A shuttle's fork uses this lever to pull totes: it swings behind the tote, then the fork draws back. It should be light, because it starts and stops within a quarter turn in 0.25 s.

The lever sits on a 15 mm shaft collar; call that face z = 0. Above it the shaft is 11.96 mm round with two flats 8.96 mm apart, corners about 2 mm radius, and ends at z = 6.7 mm. A 17 mm washer with a rim 2.5 mm high clamps the lever from above. Its underside is at z = 7 mm, and the rim should lie flush.

The tote bears on the underside, 80 mm from the axis, with 100 N away from the collar. The shaft turns the lever with up to 1.96 N m. Reach at least 95 mm from the axis. Dry halls, visible part, 1,000 a year.

The washer's height and flush rim make the lever 9.5 mm thick. I mill it from 6061-T6 flat bar, then blast and anodise it black.

The hub is 25 mm across, which leaves 3.85 mm of wall round the washer's 17.3 mm recess. The hole matches the shaft's flats with 0.02 mm of play all round, and its 2 mm corners suit a small end mill.

The bar is 10 mm wide and reaches 110 mm, 30 mm past the tote's line of pull. It runs flush with one side of the hub. A pocket 5.5 mm wide and 5 mm deep takes out 6.6 g, most of it far from the axis. It opens upward, so the tote meets a plain face.

The weakest section is where the pocket reaches full width, 18.75 mm out: 100 N x 61 mm on 80 mm³ gives 76 MPa, a third of yield.

The model, in CadQuery:

```python
"""Lever."""

import math
import cadquery as cq

EDGE = 0.3
LEVER_T = 9.5
LEVER_REACH = 110
HUB_D = 25
BAR_W = 10
BAR_ROOT_R = 2.5
LEVER_EDGE = 0.4
POCKET_FROM, POCKET_END_WALL, POCKET_W, POCKET_DEPTH = 16, 4.5, 5.5, 5
CAP_D = 17
CAP_PLAY = 0.3
CAP_SUNK = 2.5
KEY_D = 12
KEY_FLATS = 9
KEY_R = 2


def lever_outline():
    """The bar is tangent to one side of the hub."""
    hub_r = HUB_D / 2
    bar_low = hub_r - BAR_W
    bar_end = LEVER_REACH - BAR_W / 2
    # centre of the root fillet, between the hub and the low side of the bar
    root_y = bar_low - BAR_ROOT_R
    root_x = math.sqrt((hub_r + BAR_ROOT_R) ** 2 - root_y**2)
    on_hub = hub_r / (hub_r + BAR_ROOT_R)
    return (
        cq.Workplane("XY")
        .moveTo(0, hub_r)
        .threePointArc((-hub_r, 0), (root_x * on_hub, root_y * on_hub))
        .tangentArcPoint((root_x, bar_low), relative=False)
        .lineTo(bar_end, bar_low)
        .threePointArc((LEVER_REACH, hub_r - BAR_W / 2), (bar_end, hub_r))
        .close()
    )


def key_outline():
    x, y = math.sqrt((KEY_D / 2) ** 2 - (KEY_FLATS / 2) ** 2), KEY_FLATS / 2
    return (
        cq.Workplane("XY")
        .moveTo(-x, -y)
        .lineTo(x, -y)
        .threePointArc((KEY_D / 2, 0), (x, y))
        .lineTo(-x, y)
        .threePointArc((-KEY_D / 2, 0), (-x, -y))
        .close()
    )


lever = lever_outline().extrude(LEVER_T).faces("|Z").edges().chamfer(LEVER_EDGE)

key = key_outline().extrude(LEVER_T).edges("|Z").fillet(KEY_R)
key_rim = cq.selectors.BoxSelector(
    (-CAP_D / 2, -CAP_D / 2, -1), (CAP_D / 2, CAP_D / 2, 1), boundingbox=True
)
lever = lever.cut(key).faces("<Z").edges(key_rim).chamfer(EDGE)

lever = (
    lever.faces(">Z")
    .workplane(origin=(0, 0, 0))
    .circle((CAP_D + CAP_PLAY) / 2)
    .cutBlind(-CAP_SUNK)
    .faces(">Z")
    .workplane(origin=(0, 0, 0))
    .center((POCKET_FROM + LEVER_REACH - POCKET_END_WALL) / 2, (HUB_D - BAR_W) / 2)
    .slot2D(LEVER_REACH - POCKET_END_WALL - POCKET_FROM, POCKET_W)
    .cutBlind(-POCKET_DEPTH)
)

result = lever
```
